Bolted to the upper face of a ball screw nut, this pulley turns the nut and so lifts a robot's spindle; a 5GT belt 9 mm wide drives it from a 24-tooth pulley with flanges on both sides, and it has to turn at two thirds of that one's speed. The nut is 39 mm across with four M4 threads on a 31 mm circle, the screw heads of its bearing stand round it and end 3 mm below its face, the belt runs from 1.5 to 10.5 mm above its face, the 20 mm spindle passes through the middle, and at the lower end of the stroke a urethane ring of 32 mm on the spindle lands on the pulley with up to 475 N. Peak torque is 1.44 N m, and 400 pieces are made a year.

Two thirds of the speed of 24 teeth means 36 teeth, a pulley 56.2 mm across the tips. It starts and stops with every stroke, so it is made of light 6061: turned, then grooved and drilled on the mill.

A recess 2 mm deep fits over the nut's 39 mm rim and centres the teeth on it. The teeth run from 2 mm below the nut's face to 12 mm above it, which gives the belt room on both sides and clears the bearing's screw heads by 1 mm. One flange on top is enough, because the motor's pulley guides the belt both ways, and the cutter can leave the grooves at the open lower end.

The urethane ring lands right over the screws. Their counterbores are 4.5 mm deep for heads of 4 mm, so it meets the flat face and not the heads. The 22 mm bore clears the spindle by 1 mm all round.

The part in build123d (millimetres):

```python
"""Screw pulley."""

import math
from dataclasses import dataclass
from build123d import *

UP = (0, 0, 1)
PITCH = {3: 0.5, 4: 0.7, 5: 0.8, 6: 1.0, 10: 1.0, 12: 1.0, 16: 1.0, 36: 1.5}  # ISO metric: coarse to M6, fine above
CLEARANCE = {3: 3.4, 4: 4.5, 5: 5.5, 6: 6.6}
DRILL_POINT = 140
LEAD_IN = 0.5
FIT = 0.04  # play of a spigot in its bore


@dataclass
class Holes:
    """Like holes: their mouths, the way out of them, diameter and depth. kind: drilled, tapped, reamed, bored (a fit) or milled."""
    at: list
    out: tuple
    d: float
    depth: float
    kind: str = "drilled"
    through: bool = True
    counterbore: tuple = None
    countersink: float = 0

    @property
    def core(self):
        return round(self.d - PITCH[self.d], 2) if self.kind == "tapped" else self.d

    @property
    def drilled_depth(self):
        return self.depth + (1.5 * PITCH[self.d] + 0.1 if self.kind == "tapped" and not self.through else 0)


def clear(at, out, d, depth, **more):
    return Holes(at, out, CLEARANCE[d], depth, **more)


def ring(circle, count, z=0, start=0, y=0):
    turns = [math.radians(start + 360 * k / count) for k in range(count)]
    return [(circle / 2 * math.cos(a), y + circle / 2 * math.sin(a), z) for a in turns]


def tan(degrees):
    return math.tan(math.radians(degrees))


KEYWAY = {3: 1.4, 5: 2.3}  # DIN 6885, depth in the hub
FRAME_H = 54
NUT_FLANGE_T = 6
NUT_D = 39
SPLINE_NUT_L = 59
SCREW_CIRCLE = 31
SPLINE_TOP = -FRAME_H - NUT_FLANGE_T + SPLINE_NUT_L


@dataclass
class Tooth:
    """A low-backlash GT belt and its groove. offset and back: the pitch line and the belt's back, over the pulley's tips."""
    pitch: int
    offset: float
    back: float
    depth: float
    root_r: float
    corner_r: float


GT3, GT5 = Tooth(3, 0.38, 1.3, 1.14, 0.85, 0.25), Tooth(5, 0.57, 1.9, 2, 1.52, 0.5)
TOOTH_FLARE = 8
TEETH = dict(j4_motor=20, wheel=90, pinion=18, spline=40, j3_motor=24, screw=36)
BELTS = dict(first=(318, GT3, 9, "j4_motor", "wheel"), second=(350, GT5, 15, "pinion", "spline"), lift=(270, GT5, 9, "j3_motor", "screw"))  # length, form, width, pulleys
FORM = {pulley: form for _, form, _, *pulleys in BELTS.values() for pulley in pulleys}
SIDE_PLAY = 1
PULLEY_FLANGE = 1.5
FLANGE_RISE = 2.3


def tip_r(pulley):
    return round(TEETH[pulley] * FORM[pulley].pitch / math.tau - FORM[pulley].offset, 2)


def tooth_ends(belt, play=SIDE_PLAY):
    """The heights between which a pulley of this belt has teeth."""
    return BELT_Z[belt] - play, BELT_Z[belt] + BELTS[belt][2] + play


BELT_Z = dict(first=-11.5, second=-30, lift=117.5)  # lower edges, over the rim of the arm's frame; the face of this pulley's nut is at 116 there
PULLEY_WEB, PULLEY_BORE, PULLEY_PILOT, BELL_D, SCREW_PULLEY_H = 5, 22, 2, 46, 13.5
SCREW_PULLEY_SCREWS = clear(ring(SCREW_CIRCLE, 4, SCREW_PULLEY_H, 45), UP, 4, SCREW_PULLEY_H, counterbore=(7.5, 4.5))


def revolved(profile):
    """The solid of a profile of (radius, height) about z."""
    with BuildPart(mode=Mode.PRIVATE) as solid:
        with BuildSketch(Plane.XZ):
            Polygon(*profile, align=None)
        revolve(axis=Axis.Z)
    return solid.part


def hole_profile(h):
    r = h.d / 2
    if h.counterbore:
        mouth = [(h.counterbore[0] / 2, 0), (h.counterbore[0] / 2, -h.counterbore[1]), (r, -h.counterbore[1])]
    elif h.countersink:
        mouth = [(h.countersink / 2, 0), (r, r - h.countersink / 2)]
    else:
        mouth = [(r, 0)]
    if h.through or h.kind in ("bored", "milled"):
        depth = h.depth + 0.2 * h.through
        end = [(r, -depth), (0, -depth)]
    else:
        step = [(r, -h.depth)] if h.kind == "tapped" else []
        end = [*step, (h.core / 2, -h.drilled_depth), (0, -h.drilled_depth - h.core / 2 / tan(DRILL_POINT / 2))]
    return [(0, 0.2), (mouth[0][0], 0.2), *mouth, *end]


def drill(*patterns):
    """Takes these holes out of the piece that is being built."""
    for h in patterns:
        tool = revolved(hole_profile(h))
        with Locations(*[Location(Plane(p, z_dir=h.out)) for p in h.at]):
            add(tool, mode=Mode.SUBTRACT)


def block(x0, x1, y0, y1, z0, z1, mode=Mode.ADD):
    with Locations(((x0 + x1) / 2, (y0 + y1) / 2, (z0 + z1) / 2)):
        Box(abs(x1 - x0), abs(y1 - y0), abs(z1 - z0), mode=mode)


def keyway(bore, key, z0, z1):
    block(0, bore / 2 + KEYWAY[key], -key / 2, key / 2, z0, z1, Mode.SUBTRACT)


def groove_side(pulley):
    """One side of a groove on +x, from its root: where the root's arc, the flank and the tooth's round corner end, and that corner's centre."""
    form, tips, flare = FORM[pulley], tip_r(pulley), math.radians(TOOTH_FLARE)
    along, across, root = Vector(math.cos(flare), math.sin(flare)), Vector(-math.sin(flare), math.cos(flare)), Vector(tips - form.depth + form.root_r, 0)
    beside, reach = root + across * (form.root_r + form.corner_r), tips - form.corner_r + 0.01  # the corner runs out just over the tips
    flank = math.sqrt(reach**2 - beside.dot(across) ** 2) - beside.dot(along)
    foot, centre = root + across * form.root_r, beside + along * flank
    return foot, foot + along * flank, centre + centre.normalized() * form.corner_r, centre


def groove_outline(pulley):
    form, (foot, top, crest, _) = FORM[pulley], groove_side(pulley)
    with BuildSketch(mode=Mode.PRIVATE) as s:
        with BuildLine():
            Line(foot, top)
            RadiusArc(top, crest, -form.corner_r)
            Line(crest, crest + (1, 0))
            mirror(about=Plane.XZ)
            ThreePointArc(foot, (tip_r(pulley) - form.depth, 0), (foot.X, -foot.Y))
            Line(crest + (1, 0), (crest.X + 1, -crest.Y))
        make_face()
    return s.sketch


def pulley(kind, profile, teeth, *holes, bore=0):
    """A turned blank with grooves between two heights, and with a keyway if a bore is given for one."""
    with BuildPart() as wheel:
        add(revolved(profile))
        with BuildSketch(Plane.XY.offset(teeth[0])):
            with PolarLocations(0, TEETH[kind], 180 / TEETH[kind]):
                add(groove_outline(kind))
        extrude(amount=teeth[1] - teeth[0], mode=Mode.SUBTRACT)
        if bore:
            keyway(bore, 3, min(z for _, z in profile), max(z for _, z in profile))
        drill(*holes)
    return wheel.part


def pulley_blank(kind):
    """The turned profile of a nut's pulley, from the nut's face, and the heights between which it has teeth."""
    r, c, nut, bore = tip_r(kind), LEAD_IN, (NUT_D + FIT) / 2, PULLEY_BORE / 2
    if kind == "screw":
        low, high = -PULLEY_PILOT, SCREW_PULLEY_H - PULLEY_FLANGE
        back = [(r + FLANGE_RISE, high), (r + FLANGE_RISE, SCREW_PULLEY_H), (bore, SCREW_PULLEY_H)]
    else:  # another pulley of the robot, bell-shaped and without a flange
        low, high = (z - SPLINE_TOP for z in tooth_ends("second", 1.5))
        back = [(BELL_D / 2, high), (BELL_D / 2, PULLEY_WEB), (bore, PULLEY_WEB)]
    return [(nut + c, low), (r, low), (r, high), *back, (bore, 0), (nut, 0), (nut, low + c)], (low, high)


result = pulley('screw', *pulley_blank('screw'), SCREW_PULLEY_SCREWS)
```
